Four of these plates form a square terminal on top of a 16 kA bushing; each takes a quarter of the current. Datum: the foot, and the contact face, which stands 148 mm from the bushing's axis.

- Foot on a flat aluminium ring, 374 mm across; permanent joint, full current.
- Two flexible link ends side by side, each 80 mm wide, on the contact face: M12, four across and three up at 40 mm pitch, rows at 50, 90 and 130.
- Neighbouring plates at 90° on both sides, joined at the corners.
- Top no higher than 150.
- Air must reach the inside of the square, and lifting slings must pass through it; the bushing weighs 172 kg.
- Side pull 3,150 N. Mean current density at most 1.5 A/mm².
- 1,200 a year, outdoors.

Flat bar of 6101-T6 already has the shape, conducts well and welds to the ring. It is sawn with mitred ends and notched; with the skim and the holes, over a third of the blank is cut away.

The pad is 190 mm wide, for two 80 mm ends, and 25 thick. Through a row of four holes it keeps (190 − 48) × 25 = 3,550 mm², so 4 kA gives 1.13 A/mm². The foot weld, a 10 mm fillet all round, is tighter: a 7 mm throat along 2 × (190 + 28) = 436 mm makes 3,050 mm² and 1.31 A/mm², within the 1.5 allowed.

Beside the pad the bar is notched from the foot up to 120 mm. That opens the corners for air and slings. The top 30 mm remains as ears that meet the next plates at mitres, with the outer corner bevelled. The slings bear on these ears, and sharp edges could cut a loaded textile sling. The ears' long edges are therefore rounded to 8 mm, above and below, inside and out, which suits flat slings up to 8 mm thick. This is done once the plates are welded and skimmed, so that it takes in the mitre seams. The rounding runs out 8 mm into the pad, still 7 mm clear of the link ends.

Welding distorts the plate, so it starts 3 mm thicker. The contact face is skimmed only from 10 mm above the foot, which leaves the foot weld whole. The M12 holes go right through and have a 14 mm lead-in.

The model, in OpenSCAD:

```openscad
// Terminal plate. A pad of the air terminal, its contact face at z = 0; its mitred ears bridge the corner windows.
// Drawn lying on its back: the foot is at y = 0, and y points up when the plate is fitted.

$fn = 96;

HEIGHT = 900;
OIL_SHELL_H = 152;
AIR_SHELL_H = 260;
CUSHION_T = 1;
GLAND_Z = 187;
GLAND_T = 17;
SUPPORT_T = 19;
FLANGE_H = 90;
SUPPORT_Z = GLAND_Z + GLAND_T;
OIL_SHELL_Z = SUPPORT_Z + SUPPORT_T + CUSHION_T;
FLANGE_Z = OIL_SHELL_Z + OIL_SHELL_H + CUSHION_T;
AIR_SHELL_Z = FLANGE_Z + FLANGE_H + CUSHION_T;
TOP_RING_Z = AIR_SHELL_Z + AIR_SHELL_H + CUSHION_T;
TOP_RING_T = 21;
DECK_Z = TOP_RING_Z + TOP_RING_T;
PAD_H = HEIGHT - DECK_Z;
PADS_ACROSS = 296;
PAD_W = 190;
PAD_T = 25;
BRIDGE_H = 30;
BRIDGE_CORNER = 20;
WINDOW_FILLET = 6;
BRIDGE_EDGE_R = 8;  // for textile slings; rounded after welding and skimming
PAD_SKIM = 3;  // the contact face is skimmed after welding, down to the seam
PAD_FOOT_H = 10;
HOLE_PITCH = 40;
M12 = 12;
M12_SINK = 14;
AIR_HOLES = [4, 3];
AIR_HOLES_Z = 840;

half = PADS_ACROSS / 2;
eps = 0.01;

module rounded_rectangle(size, r, center = false) {
    offset(r) offset(delta = -r) square(size, center = center);
}

module blank() {
    translate([0, PAD_H, 0])
        rotate([90, 0, 0])
            linear_extrude(PAD_H)
                polygon([
                    [-(half - PAD_T), -PAD_T],
                    [half - PAD_T, -PAD_T],
                    [half - BRIDGE_CORNER / 2, -BRIDGE_CORNER / 2],
                    [half - BRIDGE_CORNER - PAD_SKIM, PAD_SKIM],
                    [-(half - BRIDGE_CORNER - PAD_SKIM), PAD_SKIM],
                    [-(half - BRIDGE_CORNER / 2), -BRIDGE_CORNER / 2]
                ]);
}

// half the section of an edge-rounding cutter that just fits the window's fillet; the face is at y = 0
module edge_section() {
    core_r = WINDOW_FILLET - eps;
    difference() {
        translate([0, -BRIDGE_EDGE_R])
            square([core_r + BRIDGE_EDGE_R, BRIDGE_EDGE_R + eps]);
        translate([core_r + BRIDGE_EDGE_R, -BRIDGE_EDGE_R])
            circle(BRIDGE_EDGE_R, $fn = 48);
    }
}

// rounds a bridge's upper and lower edges in a face at z = 0, from x = 0 outward; y = 0 is at its mid-height
module round_edges(run_out = true) {
    for (way = [0, 1])
        mirror([0, way, 0])
            translate([0, -BRIDGE_H / 2 - WINDOW_FILLET, 0]) {
                if (run_out)
                    rotate_extrude()
                        edge_section();
                rotate([90, 0, 90])
                    linear_extrude(half)
                        edge_section();
            }
}

// countersunk at 90 degrees, its mouth at z = 0
module countersunk_hole(r, sink_r, depth) {
    rotate_extrude()
        polygon([
            [0, -depth - eps],
            [r, -depth - eps],
            [r, r - sink_r],
            [sink_r + eps, eps],
            [0, eps]
        ]);
}

difference() {
    blank();

    // windows
    for (x = [-half, half])
        translate([x, 0, 0])
            linear_extrude(2 * (PAD_T + eps), center = true)
                rounded_rectangle([PADS_ACROSS - PAD_W, 2 * (PAD_H - BRIDGE_H)], WINDOW_FILLET, center = true);

    // edges of the bridges: outside, inside and along the bevelled corner
    for (side = [0, 1])
        mirror([side, 0, 0])
            translate([0, PAD_H - BRIDGE_H / 2, 0]) {
                translate([PAD_W / 2 + WINDOW_FILLET, 0, 0])
                    round_edges();
                translate([PAD_W / 2 + WINDOW_FILLET, 0, -PAD_T])
                    mirror([0, 0, 1])
                        round_edges();
                translate([half - BRIDGE_CORNER / 2, 0, -BRIDGE_CORNER / 2])
                    rotate([0, 45, 0])
                        translate([-half / 2, 0, 0])
                            round_edges(run_out = false);
            }

    // contact face
    rotate([90, 0, 90])
        linear_extrude(2 * half, center = true)
            translate([PAD_FOOT_H, 0])
                rounded_rectangle([PAD_H, PAD_T], PAD_SKIM);

    for (i = [0 : AIR_HOLES[0] - 1], j = [0 : AIR_HOLES[1] - 1])
        translate([
            (i - (AIR_HOLES[0] - 1) / 2) * HOLE_PITCH,
            AIR_HOLES_Z - DECK_Z + (j - (AIR_HOLES[1] - 1) / 2) * HOLE_PITCH,
            0
        ])
            countersunk_hole(M12 / 2, M12_SINK / 2, PAD_T);
}
```
